People's hands come close to an autoclave's lid, and the pressure dome in it reaches 134 °C. A cover over the dome has to keep them from touching it. Datum: the lid ring's sealing face and axis.

- The ring's top is at 23 mm. A groove in it, between diameters 370 and 380.8 mm, has its floor at 10 mm and takes the cover's edge.
- Four M5 screws come in radially through the ring at height 15 mm, at 38° and every 90°; their tips reach radius 186 mm.
- The dome's outside is at 45.5 mm in the middle and 20.7 mm at radius 171 mm.
- Eight hand nuts turn round it. Their eyes sweep in to radius 195 mm between heights 49 and 91 mm, and need room for fingers.
- Mass at most 1.2 kg, as the lid is raised by hand.
- Spills must run off and stay out of the groove; wiped with 70% ethanol.
- 2,000 a year.

What protects the hand is air, so the cover stands 38 to 41 mm above the dome and touches only the ring. It is drawn in a die from 0.8 mm stainless 304 and polished for wiping. With about 163,000 mm² of sheet it weighs 163,000 x 0.8 x 7.9 / 10⁶ = 1.0 kg.

The wall is 380 mm outside, 0.4 mm clear of the groove's outer side. It rises straight to 44 mm and then turns inward through a 12 mm knuckle. That is just below the nuts' eyes, so the cover draws back where fingers need room. The top is domed to a radius of 540 mm, which stiffens the thin sheet and sheds water.

The edge is bedded in heat-proof silicone on the groove's floor. Spills could still run down the wall into the 0.4 mm gap and in through the screws' holes, so a second bead of the silicone closes this gap all round, flush with the ring's top. The four screws pass through 5.5 mm holes and hold the cover should the silicone let go. These holes are drilled after drawing, because the wall stretches in the die.

The two beads would also shut in the air under the cover. Warmed from 20 to some 100 °C, it would gain 1.013 x 80 / 293 = 0.28 bar, which pushes on the cover with 3 kN and would break the silicone. So one of the two rear screws is bored through from end to end, 1.5 mm wide, and the air breathes through it. Its head is on the ring's upright side, where spills run past.

The part in FreeCAD (millimetres):

```python
"""Lid cover, drawn upside down with the inside of its top at the origin.

In place it is turned over about the x axis, and the origin lies 86.2 mm above the lid ring's sealing face.
"""

from math import asin, cos, radians, sin

import FreeCAD as App
import Part
from FreeCAD import Vector

LEDGE = 10
COVER_D, COVER_T, COVER_CROWN, COVER_KNUCKLE, COVER_H = 380, 0.8, 540, 12, 76
COVER_SCREW_ANGLES = [38 + 90 * k for k in range(4)]
COVER_SCREW_H = 15
COVER_HOLE = 5.5
COVER_TOP = LEDGE + 0.2 + COVER_H
Z = Vector(0, 0, 1)


def polar(r, angle, z=0):
    return Vector(r * cos(radians(angle)), r * sin(radians(angle)), z)


def arc(centre, r, start, end):
    """An arc in the XZ plane, its angles in radians from straight down towards +x."""
    points = [centre + Vector(r * sin(a), 0, -r * cos(a)) for a in (start, (start + end) / 2, end)]
    return Part.Arc(*points).toShape()


def dish(d, crown, knuckle, height, grow=0):
    """The room inside a torispherical head with its pole at the origin, grown by a wall's thickness."""
    lean = asin((d / 2 - knuckle) / (crown - knuckle))
    turn_centre = Vector(d / 2 - knuckle, 0, crown - (crown - knuckle) * cos(lean))
    top = arc(Vector(0, 0, crown), crown + grow, 0, lean)
    turn = arc(turn_centre, knuckle + grow, lean, radians(90))
    sides = Part.makePolygon([
        turn_centre + Vector(knuckle + grow, 0, 0),
        Vector(d / 2 + grow, 0, height),
        Vector(0, 0, height),
        Vector(0, 0, -grow),
    ])
    profile = Part.Face(Part.Wire([top, turn] + sides.Edges))
    return profile.revolve(Vector(0, 0, 0), Z, 360)


COVER_FORM = (COVER_D - 2 * COVER_T, COVER_CROWN, COVER_KNUCKLE, COVER_H)
COVER_HOLE_Z = COVER_TOP - COVER_SCREW_H

part = dish(*COVER_FORM, COVER_T).cut(dish(*COVER_FORM))
for angle in COVER_SCREW_ANGLES:
    part = part.cut(Part.makeCylinder(COVER_HOLE / 2, COVER_D, Z * COVER_HOLE_Z, polar(1, -angle)))

result = part
Part.show(result)
```
